- Holds the inner half of a slip ring still inside a robot's turning turret drive, and leads its ten wires and one thin coax out without touching anything that turns.
- Datum: turret axis at the turret's underside; z down, x toward the motor.
- Slip ring stub on the axis: 7 mm, with a flat 2.7 from centre, z 13 to 18; wires leave its end.
- Round it turns a tube of 12 mm bore, which ends at z 52.
- A pulley and belt, 55 across, turn at z 43 to 51. The belt runs on to a small pulley at x 66; at x 36 its two runs are 33 apart inside.
- Fixed web to mount on: face at z 42, free from x 30 to 45.
- Floor plate at z 61.
- Load: the slip ring's drag only. 40 a year.

The wires must leave the axis past a spinning pulley, and the fixed ground to mount on is the web behind it. The free way is between the belt's two runs. So the part is a hook: a pipe up the bore, an arm across the pulley's end, and a leg back to the web at x 36.

The pipe is 10 mm outside, 1 mm clear of the turning tube all round. Its tip has a D-shaped socket, 0.2 mm a side larger than the stub, which stops the ring's inner half from turning. Behind it a 7.4 mm bore takes the wires.

The arm starts at z 52.6, clear of tube and pulley, and ends 0.4 mm above the floor plate. A channel 6 mm wide, open toward the floor, lets the wires be laid in. A 2 mm round follows the bore's edge and leads the wires onto the channel's floor; it grows out of a flare of 2 degrees, too slight to chafe them. A 4 mm round doesn't fit. Begun inside the bore, at x 2, it leaves a blunt edge of 125 degrees at the bore's wall, x 3.7, over which the wires turn 55 degrees at once. Begun at the wall, it leaves 0.25 mm of plastic in the corner between pipe and arm, where the 2 mm round leaves 1.06 mm. The foot is 24 mm wide, passes between the belt runs and takes two M3 screws.

This shape would need several set-ups to mill. In PA12 powder it prints in one piece.

The part in CadQuery (millimetres):

```python
"""Stand pipe. It holds the slip ring's rotor still, and leads its wires through the turning reducer and past the pulley"""

import cadquery as cq

CLEAR = {2: 2.4, 2.5: 2.9, 3: 3.4, 4: 4.5, 5: 5.5, 6: 6.6}


def grid(xs, ys):
    return [(x, y) for x in xs for y in ys]


def both(size, middle=0):
    return (middle - size, middle + size)


SEAT_BACK = 42
PULLEY_IN = 43
PULLEY_W = 8
CAPSULE_ROTOR = (7, 2.7)
CAPSULE_STUB = (13, 18)
PIPE_D, PIPE_FOOT, PIPE_SCREWS = 10, 4, grid([36], both(8.5))
BASE_DEPTH = 61


def at_z(z):
    return cq.Workplane("XY", origin=(0, 0, z))


def block(xs, ys, zs):
    """A box, from its limits."""
    size = [b - a for a, b in (xs, ys, zs)]
    return cq.Workplane("XY", origin=(xs[0], ys[0], zs[0])).box(*size, centered=False)


TUBE_END = PULLEY_IN + PULLEY_W + 1

(diameter, flat), (top, stub_end), foot = CAPSULE_ROTOR, CAPSULE_STUB, both(5, PIPE_SCREWS[0][0])
roof, end, bore = TUBE_END + 0.6, BASE_DEPTH - 0.4, diameter / 2 + 0.2

pipe = (
    at_z(top + 0.5).circle(PIPE_D / 2).extrude(end - top - 0.5)
    .union(block((0, foot[1]), both(PIPE_D / 2), (roof, end)))
    .union(block(foot, both(PIPE_D / 2), (SEAT_BACK, roof)))
    .union(block(foot, both(12), (SEAT_BACK, SEAT_BACK + PIPE_FOOT)))
)

rotor = (
    at_z(top).circle(bore).extrude(stub_end - top)
    .intersect(block((-diameter, flat + 0.2), both(diameter), (top, stub_end)))
)
pipe = pipe.cut(rotor).cut(at_z(stub_end).circle(bore).extrude(end))

# the channel; a slight flare and a round, turned about the bore, lead the wires onto its floor
channel = (
    cq.Workplane("XZ")
    .polyline([
        (0, roof - 4),
        (bore - 0.1, roof - 4),
        (bore + 0.1, roof + 1.4),
        (foot[1] + 1, roof + 1.4),
        (foot[1] + 1, end),
        (0, end),
    ])
    .close()
    .revolve(360, (0, 0), (0, 1))
    .edges(cq.selectors.RadiusNthSelector(1))
    .fillet(2)
    .intersect(block((0, foot[1]), both(3), (roof - 4, end)))
)
pipe = pipe.cut(channel)

screws = at_z(SEAT_BACK).pushPoints(PIPE_SCREWS).circle(CLEAR[3] / 2).extrude(PIPE_FOOT)
result = pipe.cut(screws)
```
